The electronics and battery of an underwater drone sit in a dry cylinder between two end caps; this part is the cylinder. The caps' joint faces are 138 mm apart. From each, a spigot 93.9 mm across reaches 13 mm inward, with two O-rings of 2.5 mm cord in grooves 90 mm across, centred 3.5 and 8.5 mm from the face. The cylinder is pushed over the rings by hand and must not cut them.

Inside, the battery's feet measure 92.7 mm across and should be steadied sideways. Outside, the cradles leave 100.2 mm. At 100 m the sea presses with 1.0 MPa all round, and the caps push on the ends with 7.9 kN. Salt water touches the outside for years. 6,000 a year.

Feet and cradles leave a ring between 92.7 and 100.2 mm, and drawn 6061-T6 tube of 100 x 93 mm fits it. The 3.5 mm wall would buckle at 2 x 69,000 / 0.91 x (3.5/96.5)^3 = 7.2 MPa even without help from the caps, seven times the load.

Only the ends need accurate work. Each is faced and bored to 94 mm for 14 mm, just past the spigot. That leaves the 2.5 mm cord 2.0 mm of depth, a 20% squeeze. The wall there is 3 mm, with a hoop stress of 1.0 x 50 / 3 = 17 MPa.

The mouths open to 95.4 mm at about 20 degrees. The rings stand 95 mm across before they are squeezed, so they enter freely and are pressed in gradually. A second slope leads back to the drawn bore, which guides the battery's feet with 0.3 mm of play. Hard anodising, 25 micrometres thick, protects the tube from the sea.

The model, in CadQuery:

```python
"""Hull tube."""

import cadquery as cq

HULL_D = 100
TUBE_BORE = 93
HULL_BORE = 94
TUBE_Y = (128, 266)
SPIGOT = 13


def tube_line():
    length, bore, out = TUBE_Y[1] - TUBE_Y[0], HULL_BORE / 2, HULL_D / 2
    return [(bore + 0.7, 0), (out, 0), (out, length), (bore + 0.7, length), (bore, length - 2), (bore, length - SPIGOT - 1), (TUBE_BORE / 2, length - SPIGOT - 2.5),
            (TUBE_BORE / 2, SPIGOT + 2.5), (bore, SPIGOT + 1), (bore, 2)]  # 20 degree lead-ins for the O-rings


points = tube_line()

result = cq.Workplane("XZ").polyline(points).close().revolve(360, (0, 0), (0, 1))
```
